A formed plastic cowl covers the tiller's bearing on a pedestrian truck, and one M5 x 12 screw in each flank must find a firm thread inside it. On the line through both screws the flanks' inner faces are 128.6 mm from the truck's centre plane; they draw in by 2° towards the rear and by 2.5° upwards, and are 3.5 mm thick. The only support is a steel bracket whose rear end stands 10 mm in front of that line, with two upright edges, each 6 mm thick, 54 to 60 mm from the centre plane. A round bearing housing comes within 12 mm of the line. Loads are knocks and hand pushes; 300 trucks a year need one each.

Both screws lie on one line across the truck, so a single bar can serve them and hold the flanks at the right distance as well. I use 20 mm square S235 bar. Its front face then lies exactly against the bracket's end, where it is welded to the two upright edges, and it still clears the bearing housing by 2 mm.

The ends are sawn to the flanks' compound angle, 2° in plan and 2.5° in height. With square ends the cowl would touch on one corner and be pulled out of shape as the screw tightens. On the screw line the bar is about 257 mm long.

Each M5 hole is drilled square to its sloping end, 14 mm deep, so the screw head sits flat on the cowl. After the 3.5 mm skin, 8.5 mm of the screw engages.

The part in CadQuery (millimetres):

```python
"""Cowl bar."""

import math
import cadquery as cq

SIDES = (-1, 1)


def tan(degrees):
    return math.tan(math.radians(degrees))


BULKHEAD_Y = 412
SKIN = 3.5
COWL_X = 138
COWL_TOP = 960
COWL_END = BULKHEAD_Y - 1
COWL_TAPER = 2
COWL_LEAN = 2.5
COWL_SCREW = (182, 912)


def cowl_side(side, y, z):
    """The outer face of the cowl's flank, with its x pointing up."""
    out = cq.Vector(side, -tan(COWL_TAPER), tan(COWL_LEAN))
    x = side * (COWL_X - (y - COWL_END) * out.y - (z - COWL_TOP) * out.z)
    return cq.Plane(origin=(x, y, z), xDir=out.cross(cq.Vector(0, side, 0)), normal=out)


COWL_SCREWS = [cowl_side(s, *COWL_SCREW) for s in SIDES]

bar = cq.Workplane("XY").box(2 * COWL_X, 20, 20)
for side in COWL_SCREWS:
    end = cq.Workplane(side).workplane(offset=-SKIN)
    waste = end.rect(40, 40).extrude(20)
    screw = end.circle(5 / 2).extrude(-14)
    for tool in (waste, screw):
        bar = bar.cut(tool.translate((0, -COWL_SCREW[0], -COWL_SCREW[1])))

result = bar
```
